A picking robot of up to 110 kg hangs from three brackets. This is the bracket's lower plate, 300 a year. Datum: the robot's upright axis and the plate's underside; x points outward, y sideways.

- It sits on the flat top of a cast base. Two M16 screws come up at x 310, y ±19 and stand 17 mm above that face; they are tightened to 120 N m.
- Three upright steel ribs, 10 mm thick, are welded on top with 7 mm fillets all round. They run from x 302 to 346, at y -68, 0 and 68.
- The ribs lean outward to the ceiling, which pulls up with 800 N at x 388.
- A vacuum line with a G1/8 male end arrives from above at x 336, y -94. A hose fitting with 6 mm of G1/8 thread leaves below it.
- Covers fill the space inside x 292.
- Dry hall, wiped down.

The plate has to take welds, threads and a bending load, so it is S235, laser cut from 20 mm and painted with the finished bracket.

Its size follows the ribs. Ribs and fillets take 2 × (68 + 5 + 7) = 160 mm across, and 44 mm plus two fillets fit in the 60 mm from x 294 to 354.

The ceiling's pull lies outboard of the screws, so the plate tips about its inner edge. The two screws together see 800 × (388 - 294)/(310 - 294) = 4.7 kN, far below the roughly 37 kN that 120 N m puts into each. The 20 mm take all 17 mm of screw, a full diameter of thread.

An ear, 36 mm wide and 29 long, carries the vacuum port. It is tapped right through, so line and hose meet in one hole and 14 mm are left for the upper end.

The threads are cut after welding: the middle rib's fillets reach to y 12, and the M16 holes begin at 11.

The part in CadQuery (millimetres):

```python
"""Hanger foot."""

import cadquery as cq

G18 = 9.73  # G1/8 to ISO 228
LUG_BOLTS = ((310, -19), (310, 19))  # tightened to 120 N m
HANGER_RIB_T, HANGER_RIB_PITCH, HANGER_WELD = 10, 68, 7  # between the fillets 44 stay flat; the bracket's upper plate, on the same ribs, needs this for the ceiling screws' washers of 30 and a socket of 36
FOOT_X, FOOT_W, FOOT_T = (294, 354), 2 * (HANGER_RIB_PITCH + HANGER_WELD) + HANGER_RIB_T, 20
HOSE_PORT = (336, -94)


ear = (
    cq.Workplane("XY")
    .pushPoints([HOSE_PORT])
    .rect(2 * (FOOT_X[1] - HOSE_PORT[0]), 30)  # ear for the vacuum port
    .extrude(FOOT_T)
)

foot = (
    cq.Workplane("XY")
    .pushPoints([(sum(FOOT_X) / 2, 0)])
    .rect(FOOT_X[1] - FOOT_X[0], FOOT_W)
    .extrude(FOOT_T)
    .union(ear)
    .edges("|Z")
    .fillet(5)
)

foot = (
    foot.faces(">Z")
    .workplane(origin=(0, 0, FOOT_T))
    .pushPoints(LUG_BOLTS)
    .hole(16, FOOT_T)
    .pushPoints([HOSE_PORT])
    .hole(G18, FOOT_T)
)

result = foot
```
